A welding torch sits in a sprung mount that gives way when the nozzle hits something. This cap closes the mount. Zero is the mount's front shoulder, 102 mm across; forward is positive. The mount has an M96 × 1.5 outside thread from 3 to 11. On its rim at 11 lies a hardened ring, 94.2 mm across and 5 mm thick, and the cap must clamp it there. The spring pushes that ring forward with 434 N, and with about 480 N in a knock; its rate is 11 N/mm. The works hold it back with an M12 bolt in the torch's stem while the cap goes on, and lock the cap's thread with compound. In front of the ring goes a foam dust ring, 60 × 74 × 6. The torch's 60 mm stem passes through and tilts up to 6° any way, about a point near 10. It tips over three balls that lie 36.5 mm off its axis. Opposite one of them, at 45, the M3 screw of a cable lug stands 3 mm out of the stem, with a head 5.5 mm across. The cap faces spatter and arc heat, and it must not conduct between torch and arm. 1,200 a year.

Arc heat, spatter and insulation together rule out metal and most plastics. Phenolic laminate doesn't melt, and it turns and threads cleanly.

The cap starts 0.3 mm short of the mount's shoulder. So it tightens on the hardened ring and not on the mount, and the ring can't rattle. About 8 mm of M96 thread engages, which is ample for 480 N. The cap must never be unscrewed with the spring free: after the 10.7 mm that frees the thread, the spring would still throw it off with about 315 N. The M12 bolt goes in first. The wall over the thread is 3 mm, flush with the mount at 102 mm.

Inside, a 94.4 mm recess takes the ring, and a step to 74 mm holds the foam. The nose opening is 68 mm, so the stem has 4 mm all round. The nose ends at 33, some 23 mm ahead of the tilting point. Tipped 6° over a ball, the stem moves nearly 3 mm there. That leaves about 1 mm.

The lug's screw sets the nose's length. Its head lies 69.5 mm across from the ball that the stem tips over, so 6° toward the screw brings the head's edge down from 42.2 to 34.8. A nose that ended at 36 would be 1.2 mm in its way; ending at 33, it leaves the screw nearly 2 mm.

Outside, the cap narrows to 78 mm at the nose, which still leaves 5 mm of wall.

The model, in build123d:

```python
"""Mount cap. z points forward, and the mount's front shoulder, the brief's zero, is at z = 88."""

import math
from collections import namedtuple
from build123d import *

LEAD_IN = 0.4
CLAMP_GAP = 0.3  # left open between the cap and the mount's shoulder, so that the cap clamps the hardened ring
PITCH = {3: 0.5, 4: 0.7, 5: 0.8, 6: 1, 8: 1.25, 10: 1.5, 12: 1.75, 16: 2}


def at(axis, level, u=0, v=0):
    """The point at that level along an axis; u and v are the other two coordinates, in the order x, y, z."""
    return Vector({"X": (level, u, v), "Y": (u, level, v), "Z": (u, v, level)}[axis[-1]])


def way(side):
    return at(side, -1 if side[0] == "-" else 1)


def seat(side, level, spot=(0, 0), turn=0):
    """A place on a face, with z toward that side."""
    return Plane(at(side, level, *spot), x_dir=at(side, 0, 1, 0), z_dir=way(side)).location * Rot(0, 0, turn)


def oblong(u0, u1, v0, v1, r=0):
    return [(u0, v0, r), (u1, v0, r), (u1, v1, r), (u0, v1, r)]


def corner_arcs(corners, inset=0):
    """Start, middle, end and signed radius of the arc at each corner (u, v, radius) of an outline moved in by inset."""
    points = [Vector(u, v) for u, v, _ in corners]
    sense = math.copysign(1, sum(a.cross(b).Z for a, b in zip(points, points[1:] + points[:1])))
    arcs = []
    for k, p in enumerate(points):
        a, b = (p - points[k - 1]).normalized(), (points[(k + 1) % len(points)] - p).normalized()
        turn = math.atan2(a.cross(b).Z, a.dot(b))
        hand = math.copysign(1, turn)
        p = p + Vector(-a.Y - b.Y, a.X + b.X) * (sense * inset / (1 + a.dot(b)))
        r = max(corners[k][2] - inset * hand * sense, 0.5) if corners[k][2] else 0
        reach = r * math.tan(abs(turn) / 2)
        arcs.append((p - a * reach, p + (b - a).normalized() * (r / math.cos(turn / 2) - r), p + b * reach, r * hand))
    return arcs


def outline(axis, level, corners, inset=0):
    arcs = [([at(axis, level, p.X, p.Y) for p in arc[:3]], arc[3]) for arc in corner_arcs(corners, inset)]
    edges = []
    for (points, r), (following, _) in zip(arcs, arcs[1:] + arcs[:1]):
        edges += [Edge.make_three_point_arc(*points)] if r else []
        edges.append(Edge.make_line(points[2], following[0]))
    return Wire(edges)


def prism(axis, low, high, corners, inset=0):
    return Solid.extrude(Face(outline(axis, low, corners, inset)), at(axis, high - low))


def pilot_hole(cut):
    """Diameter of the drill that goes before a tap or reamer, and how much deeper it goes."""
    if cut.kind == "tap":
        return round(cut.size - PITCH[cut.size], 2), 2 * PITCH[cut.size]
    return (round(cut.size - 0.21, 1), int(cut.kind == "ream")) if cut.kind in ("ream", "jig") else (cut.size, 0)


def machine(cuts):
    """Takes the features out of the part that is being built."""
    for cut in cuts:
        if cut.kind == "face":
            add(prism(cut.axis, cut.start, cut.end, cut.spots), mode=Mode.SUBTRACT)
            continue
        r, depth = cut.size / 2, abs(cut.end - cut.start)
        wall = [(r + LEAD_IN, 0), (r, LEAD_IN), (r, depth)] if cut.kind == "bore" else [(r, 0), (r, depth)]
        if cut.kind in ("drill", "tap", "ream", "jig"):
            d, more = pilot_hole(cut)
            wall += [(d / 2, depth), (d / 2, depth + more)] if more else []
            depth += more + d / 2 * math.tan(math.radians(20))
        section = Face(Wire.make_polygon([(u, 0, -v) for u, v in [(0, 0), *wall, (0, depth)]]))
        hole, side = Solid.revolve(section, 360, Axis.Z), "+-"[cut.start < cut.end] + cut.axis
        add([seat(side, cut.start, spot) * hole for spot in cut.spots], mode=Mode.SUBTRACT)


Round = namedtuple("Round", "outside inside cuts screwed grooves", defaults=[(), (), (), ()])


def steps(z, *lands):
    """A stepped profile from z upward; each land is (diameter, z at its end)."""
    starts = [z] + [end for _, end in lands]
    return [point for (d, end), start in zip(lands, starts) for point in ((d, start), (d, end))]


def chamfered(profile, outward):
    """The profile with a lead-in on each square edge; outward is 1 for the outside and -1 for a bore."""
    far = -1000 * outward
    points, result = [(far, profile[0][1]), *profile, (far, profile[-1][1])], []
    for (d0, z0), (d, z), (d1, z1) in zip(points, points[1:], points[2:]):
        if z0 == z and d1 == d and (d - d0) * outward > 3 * LEAD_IN:
            result += [(d - 2 * LEAD_IN * outward, z), (d, z + LEAD_IN)]
        elif z1 == z and d0 == d and (d - d1) * outward > 3 * LEAD_IN:
            result += [(d, z - LEAD_IN), (d - 2 * LEAD_IN * outward, z)]
        else:
            result.append((d, z))
    return result


def half_section(outside, inside=()):
    bore = chamfered(inside, -1) if inside else [(0, outside[0][1]), (0, outside[-1][1])]
    return Face(Wire.make_polygon([(d / 2, 0, z) for d, z in chamfered(outside, 1) + bore[::-1]]))


def turn(shape):
    """Adds a turned body, with its grooves and holes, to the part that is being built."""
    revolve(half_section(shape.outside, shape.inside), Axis.Z)
    for root, low, high in shape.grooves:
        revolve(Face(outline("Y", 0, oblong(root / 2, root, low, high))), Axis.Z, mode=Mode.SUBTRACT)
    machine(shape.cuts)


MOUNT_D = 102
CAP_Z = 88
SEAT_Z = 104
CAP_END = 121  # a tilt of 6 degrees brings the head of the stem's lug screw down to 122.8
DUST_RING = (60, 74, 6)
MOUNT_CAP = Round([(MOUNT_D, CAP_Z + CLAMP_GAP), (MOUNT_D, 111), (78, CAP_END)], steps(CAP_Z + CLAMP_GAP, (96, 100), (94.4, SEAT_Z), (DUST_RING[1], SEAT_Z + DUST_RING[2]), (68, CAP_END)),
                  (), [(96, 1.5, CAP_Z + CLAMP_GAP, 100, False)])
shape = MOUNT_CAP

with BuildPart() as piece:
    turn(shape)

result = piece.part
```
